One turn of a rotary table's crank moves the work by 5°, and this ring divides that turn so that the user can read 5 minutes of arc. It sits on a round nut of 23.96 mm diameter that turns with the crank, between a fixed 37 mm collar that bears the index line and the handwheel's 34 mm hub, 12 mm farther out. Measured from the collar, the nut's seat runs from 0.5 to 11.5 mm and is broken by a 3 mm hole at 3.5 mm; the ring must be set to zero anywhere and held there, wet hands and coolant touch it, and 1,000 are wanted each year.

Five degrees hold sixty steps of 5 minutes, so the rim has 60 lines. At 37 mm diameter, flush with the collar, they are 37π / 60 = 1.9 mm apart and easy to tell apart. Every sixth line, one for each half degree, is 4.5 mm long and the others are 3 mm. They open to the edge beside the index line. Without figures the ten long lines look alike and the user can't tell the zero from the other nine. So figures 0 to 4, 2.5 mm high, are engraved in the 3.8 mm between the long lines and the rim, one at every second long line, in the order that a clockwise turn of the crank brings them to the index line. Their heads point to the collar, so they are upright to a user at the handwheel.

The 24 mm bore turns on the nut with 0.04 mm of play. An M3 hole for a pinch screw lies 6.5 mm from the collar. There it misses the hole in the nut's seat, and it starts 0.3 mm beyond the long lines.

The outer end rises to 39 mm as a rim to turn the dial by. The ring is drawn 0.2 mm from the collar and 0.1 mm from the handwheel, but only the pinch screw holds it endways. The user must hold it against the handwheel, which turns with it, while tightening the screw; then 0.3 mm parts it from the collar and it doesn't rub.

It is turned from free-cutting steel, engraved and chromed against coolant.

CAD program (CadQuery, mm):

```python
"""Dial. Its axis is z, which rises towards the handwheel; the collar, from which the brief measures, ends at z = 65.5."""

import cadquery as cq

EDGE = 0.5  # broken edges
TICK_D, TICK_DEPTH, TICKS = 1, 0.15, (4.5, 3)  # engraver, depth, long and short lines
DIAL_D = 37
COLLAR_END = 65.5
DIAL_END = 77.5
DIAL_RIM_D = 39
DIAL_RIM_W = 3.5
DIAL_TICKS = 60
DIAL_AT = COLLAR_END + 0.2
NUT_D = 24
PINCH_AT = 72
FIGURE_H, FIGURE_LINE = 2.5, 0.3  # height of the figures, width of their strokes
FIGURE_STEP = (FIGURE_H - FIGURE_LINE) / 2
# Strokes of the figures: place of the middle, width and height, all in steps
TOP, MIDDLE, FOOT, LEFT, RIGHT = (0, 1, 1, 0), (0, 0, 1, 0), (0, -1, 1, 0), (-0.5, 0, 0, 2), (0.5, 0, 0, 2)
UPPER_LEFT, UPPER_RIGHT, LOWER_LEFT = (-0.5, 0.5, 0, 1), (0.5, 0.5, 0, 1), (-0.5, -0.5, 0, 1)
FIGURES = (  # 0 to 4, for the whole degrees
    (TOP, LEFT, RIGHT, FOOT),
    ((0, 0, 0, 2),),
    (TOP, UPPER_RIGHT, MIDDLE, LOWER_LEFT, FOOT),
    (TOP, MIDDLE, FOOT, RIGHT),
    (UPPER_LEFT, MIDDLE, RIGHT),
)


def turned(profile):
    """A body of revolution from its (radius, z) outline."""
    return cq.Workplane("XZ").polyline(profile).close().revolve(360, (0, 0, 0), (0, 1, 0))


def rod(d, z0, z1, edge0=EDGE, edge1=EDGE):
    """The outline of one chamfered diameter, from z0 to z1."""
    points = [(d / 2 - edge0, z0), (d / 2, z0 + edge0), (d / 2, z1 - edge1), (d / 2 - edge1, z1)]
    return list(dict.fromkeys(points))


def ticks(body, d, z, count, long_every):
    """Engraves graduations on a rim, upward from its edge at z."""
    for n, length in ((count, TICKS[1]), (count // long_every, TICKS[0])):
        lines = (
            cq.Workplane("XY", origin=(0, 0, z))
            .polarArray((d + TICK_D) / 2 - TICK_DEPTH, 0, 360, n)
            .circle(TICK_D / 2)
            .extrude(length)
        )
        body = body.cut(lines)
    return body


def figures(body, d, z):
    """Engraves the figures round a rim, their middles at z, upright to a user at the handwheel; a clockwise turn counts up."""
    face = cq.Plane(origin=(d / 2 - TICK_DEPTH, 0, z), xDir=(0, -1, 0), normal=(1, 0, 0))
    for k, strokes in enumerate(FIGURES):
        for x, y, w, h in strokes:
            stroke = (
                cq.Workplane(face)
                .pushPoints([(x * FIGURE_STEP, y * FIGURE_STEP)])
                .rect(w * FIGURE_STEP + FIGURE_LINE, h * FIGURE_STEP + FIGURE_LINE)
                .extrude(2 * TICK_DEPTH)
            )
            body = body.cut(stroke.rotate((0, 0, 0), (0, 0, 1), k * 360 / len(FIGURES)))
    return body


DIAL_PROFILE = [*rod(DIAL_D, DIAL_AT, DIAL_END - DIAL_RIM_W, 0, 0), *rod(DIAL_RIM_D, DIAL_END - DIAL_RIM_W, DIAL_END - 0.1, 0)]

dial = turned([(NUT_D / 2, DIAL_AT), *DIAL_PROFILE, (NUT_D / 2, DIAL_PROFILE[-1][1])])
dial = ticks(dial, DIAL_D, DIAL_AT, DIAL_TICKS, 6)
dial = figures(dial, DIAL_D, (DIAL_AT + TICKS[0] + DIAL_END - DIAL_RIM_W) / 2)  # midway between long lines and rim
dial = dial.cut(cq.Workplane("XZ", origin=(0, 0, PINCH_AT)).circle(3 / 2).extrude(DIAL_D / 2))

result = dial
```
